Each track unit swings on a 25 mm shaft in two 25 × 47 × 12 ball bearings. Their outer rings rest on shoulders 30 mm apart in the housing, and between the shoulders the housing is bored to 42 mm. We need the piece that goes between the inner rings, which are 32 mm across outside.

A lock nut on the shaft's end clamps the whole stack; take 10 kN. The piece turns with the shaft.

One thing matters in service: the shaft is pulled out sideways with the unit and pushed back later, while bearings and spacer stay in the housing where nobody can reach them. The shaft's end has a 1 mm chamfer. Twenty a year.

Clamping and blind refitting are the two jobs here. For the first, the sleeve is 30 mm long, the same as the distance between the housing's shoulders, so the nut closes on the sleeve and does not load the balls sideways. Its ends are 31 mm across and touch only the 32 mm inner rings. Inside the 0.5 mm chamfers the end face has about 215 mm², so 10 kN gives 46 MPa, well within 6061-T6.

For the second, a collar 41 mm across and 6 mm wide stands at mid-length. With the shaft out, the sleeve can sink only 0.5 mm in the 42 mm bore, and the shaft's chamfer still finds the hole. A plain 31 mm sleeve would drop 5.5 mm and block the shaft.

The bore is 25.2 mm, free on the shaft. It is turned and bored from bar, parted off and faced from the other end.

CAD program (build123d, mm):

```python
"""Pivot spacer. The lock nut clamps it between the inner rings; its collar keeps it in line while the shaft is out."""

import math
from build123d import *

LEAD_IN = 0.5
PLATE_Y, PLATE_T = 90, 6
FACE_Y = PLATE_Y + PLATE_T
HOUSING_END = 42


def sind(a):
    return math.sin(math.radians(a))


def cosd(a):
    return math.cos(math.radians(a))


def outline(points, plane=Plane.XY):
    """A face through (x, y) or (x, y, corner radius)."""
    spots, ends = [Vector(p[0], p[1]) for p in points], []
    for k, p in enumerate(points):
        here, r = spots[k], p[2] if len(p) > 2 else 0
        a, b = (spots[k - 1] - here).normalized(), (spots[(k + 1) % len(spots)] - here).normalized()
        half = a.get_angle(b) / 2
        run = r * cosd(half) / sind(half)
        ends.append((here + a * run, here + (a + b).normalized() * (r / sind(half) - r) if r else None, here + b * run))
    edges = []
    for (start, middle, end), following in zip(ends, ends[1:] + ends[:1]):
        if middle is not None:
            edges.append(Edge.make_three_point_arc(start, middle, end))
        if (following[0] - end).length > 1e-6:
            edges.append(Edge.make_line(end, following[0]))
    face = Face(Wire(edges))
    return plane * (face if face.normal_at().Z > 0 else -face)


def stepped(start, *steps):
    """A turned contour from z = start through (diameter, end z) or (diameter, end z, chamfer at its start, chamfer at its end), as (radius, z).
    A chamfer takes from the radius; a negative one adds to it, as in a bore."""
    points = []
    for d, end, *breaks in steps:
        a, b = breaks or (0, 0)
        points += [(d / 2 - a, start), (d / 2, start + abs(a))] if a else [(d / 2, start)]
        points += [(d / 2, end - abs(b)), (d / 2 - b, end)] if b else [(d / 2, end)]
        start = end
    return [p for k, p in enumerate(points) if not k or math.dist(p, points[k - 1]) > 1e-6]


def half_section(outside, inside=None):
    """The face between two turned contours, to revolve about Z."""
    return outline(outside + (inside or [(0, outside[0][1]), (0, outside[-1][1])])[::-1], Plane.XZ)


C = LEAD_IN
PIVOT_SPACER_OUT = stepped(HOUSING_END + 12, (31, HOUSING_END + 24), (41, FACE_Y - 24), (31, FACE_Y - 12))
PIVOT_SPACER_IN = stepped(HOUSING_END + 12, (25.2, FACE_Y - 12, -C, -C))

with BuildPart() as spacer:
    revolve(half_section(PIVOT_SPACER_OUT, PIVOT_SPACER_IN), Axis.Z)

result = spacer.part
```
